At the front of a telescopic arm, one piece has to carry the moving end of the cable chain and a small camera.

It mounts on the flat left side of the arm's neck, on two M5 threads 20 mm apart, one above the other. Datum: their midpoint. "Across" means from that face to the right.

- Chain end: its flat face looks forward, 24 mm behind the datum; two M4 threads at heights 108 and 134, 18 across.
- Three leads, up to 7 mm thick, leave the chain at height 121, from 10 to 29 across. They arrive with plugs fitted.
- Lead clip: M4, height 84, 40 across.
- Camera, 70 g, to the left: two M4 screws at heights 144 and 162, 2 mm behind the datum.
- A 32 mm motor runs lengthwise, its axis at height 46 and 21 across.

The chain drags with up to 20 N. Outdoor use; 100 a year.

The camera wants a face along the arm and the chain a face across it, so I bend one 3 mm sheet of 5052-H32 into an upright angle, 220 mm high. Laser cutting makes every opening in the flat; the one bend and a pressed-in M4 stud for the clip follow.

The side leg bolts to the neck and carries the camera. The cross wing starts at height 68, which leaves 6 mm over the motor. Above 144 it narrows.

Finished leads can't be threaded through a hole, so an 11 mm slot runs in from the wing's free edge and they are laid in sideways. It ends at 9 across: that leaves two sheet thicknesses to the start of the bend, and still 1 mm beside the leads. A slot 2.5 mm longer would end only 3.5 mm from the bend, and bending would pull its end out of shape.

Below the wing only the leg is left, 31 mm wide. The drag bends it in its own plane: 20 N × 111 mm = 2.2 N m on 480 mm³, about 5 MPa. It also twists the leg, as it pulls 19.5 mm to the right of the sheet's middle: 0.39 N m, about 4 MPa of shear. Both are slight for this sheet.

The model, in CadQuery:

```python
"""Chain post. Carries the moving end of the cable chain and the claw camera.

X runs forward along the arm, Y up and Z to the right; the brief's datum lies at (554, 0, -21)."""

import cadquery as cq

INNER_END = 530
DRAG_Z = -3
DRAG_END_Y = 121
POST_TOP = 200
POST_LEG = 40
POST_T = 3
POST_WING = (68, 144, 38)
CLAW_CAMERA_AT = (552, 153)
DRAG_SLOT = 11
WRIST_HALF = 21
CLEAR = {4: 4.5, 5: 5.5}

DRAG_END_SCREWS = [(DRAG_END_Y - 13, DRAG_Z), (DRAG_END_Y + 13, DRAG_Z)]
CHAIN_POST_SCREWS = [(554, -10), (554, 10)]
CLAW_CAMERA_SCREWS = [(CLAW_CAMERA_AT[0], CLAW_CAMERA_AT[1] + y) for y in (-9, 9)]
POST_STUD = [(84, 19)]

POST_FACE = -WRIST_HALF - POST_T
BEND = 2 * POST_T  # outside radius; the inside radius is POST_T

low, high, wide = POST_WING
leg = cq.Workplane("XY", origin=(0, 0, POST_FACE))
wing = cq.Workplane("YZ", origin=(INNER_END, 0, 0))  # its points are (y, z)

# The bent sheet, drawn in (z, x)
post = (
    cq.Workplane("ZX", origin=(0, -20, 0))
    .moveTo(wide, INNER_END)
    .lineTo(POST_FACE + BEND, INNER_END)
    .tangentArcPoint((POST_FACE, INNER_END + BEND), relative=False)
    .lineTo(POST_FACE, INNER_END + POST_LEG)
    .lineTo(-WRIST_HALF, INNER_END + POST_LEG)
    .lineTo(-WRIST_HALF, INNER_END + BEND)
    .tangentArcPoint((POST_FACE + BEND, INNER_END + POST_T), relative=False)
    .lineTo(wide, INNER_END + POST_T)
    .close()
    .extrude(POST_TOP + 20)
)

# Below the wing only the flat leg remains
post = post.cut(
    wing.moveTo(-30, POST_FACE - 1)
    .rect(low + 30, wide + 1 - (POST_FACE - 1), centered=False)
    .extrude(3 * POST_T)
)

# Above the wing the sheet is narrower
post = post.cut(
    wing.moveTo(high, wide + 1)
    .lineTo(high, 10 + 6)
    .tangentArcPoint((high + 6, 10), relative=False)
    .lineTo(POST_TOP + 1, 10)
    .lineTo(POST_TOP + 1, wide + 1)
    .close()
    .extrude(POST_T)
)

post = post.cut(leg.pushPoints(CHAIN_POST_SCREWS).circle(CLEAR[5] / 2).extrude(POST_T))
post = post.cut(leg.pushPoints(CLAW_CAMERA_SCREWS).circle(CLEAR[4] / 2).extrude(POST_T))
post = post.cut(wing.pushPoints(DRAG_END_SCREWS).circle(CLEAR[4] / 2).extrude(POST_T))
post = post.cut(wing.pushPoints(POST_STUD).circle(4 / 2).extrude(POST_T))

# Open to the side, so that finished leads are laid in. It ends two sheet thicknesses from the bend.
slot_start, slot_end = DRAG_Z - 3.5, wide + DRAG_SLOT
post = post.cut(
    wing.center(DRAG_END_Y, (slot_start + slot_end) / 2)
    .slot2D(slot_end - slot_start + DRAG_SLOT, DRAG_SLOT, 90)
    .extrude(POST_T)
)

result = post
```
